This part closes a lower rear corner of a machine cabinet, from the rear face round to the side.

- Datum: the cabinet's outer upright corner edge; heights from the floor.
- Rear neighbour: a panel whose edge is 55 mm from the corner.
- Side neighbour: a panel whose edge is 395 mm from the corner.
- Above: another cover, starting at 897 mm. Below: open skirt, up to 100 mm.
- Seams to all neighbours: 4 mm.
- Frame tubes stand 30 mm behind both outer faces.
- No screw may show outside; tools reach the frame from inside the cabinet.
- Loads: knocks and a leaning hand. Indoor air, wiped down with water.
- 50 a year, for left and right corners alike.

One folded sheet covers both faces, so there is no joint on the corner. At 50 a year, laser and press brake do it without a special tool. The sheet is 1.5 mm DC01 steel, powder coated against damp.

The seams set the outline: 51 mm on the rear face, 391 mm on the side and 793 mm high. Both upright edges turn in by 30 mm. These returns stiffen the free edges against a leaning hand, hide the gap behind the skin and end at the plane of the frame. They are bent first and the corner last.

The faces have no holes. The inner sides stay flat, so fixings can be welded on there and screwed from inside. The section is the same over its whole height, so the cover turned end for end fits the opposite corner, and one blank serves both.

The model, in CadQuery:

```python
"""Lower bay cover."""

import cadquery as cq

DEPTH = 1750
SKIRT_Z = 100
BAY_SEAM_Z = 895
SKIN = 1.5
STAND_OFF = 30
CORNER = 51
SEAM = 4
SIDE_MID_Y = 705  # where the side doors meet
SIDE_HALF = SIDE_MID_Y - CORNER - SEAM
BAY_COVER = DEPTH - SIDE_MID_Y - SIDE_HALF - SEAM
LOWER_BAY_Z = (SKIRT_Z, BAY_SEAM_Z - SEAM / 2)


def length(ends):
    return ends[1] - ends[0]


def corner_fold(side_leg, z):
    """A cover round an upright edge of the frame, about the middle of its outer corner."""
    tube = (
        cq.Workplane("XY", origin=(-CORNER, 0, 0))
        .box(CORNER, side_leg, length(z), centered=(False, False, True))
        .edges("|Z")
        .fillet(2 * SKIN)
        .faces("|Z")
        .shell(-SKIN)
    )
    # open the tube towards the frame, leaving a return of STAND_OFF on either side
    opening = cq.Workplane("XY", origin=(-CORNER, STAND_OFF, 0)).box(
        CORNER - STAND_OFF, side_leg - STAND_OFF, length(z), centered=(False, False, True)
    )
    return tube.cut(opening)


result = corner_fold(BAY_COVER, LOWER_BAY_Z)
```
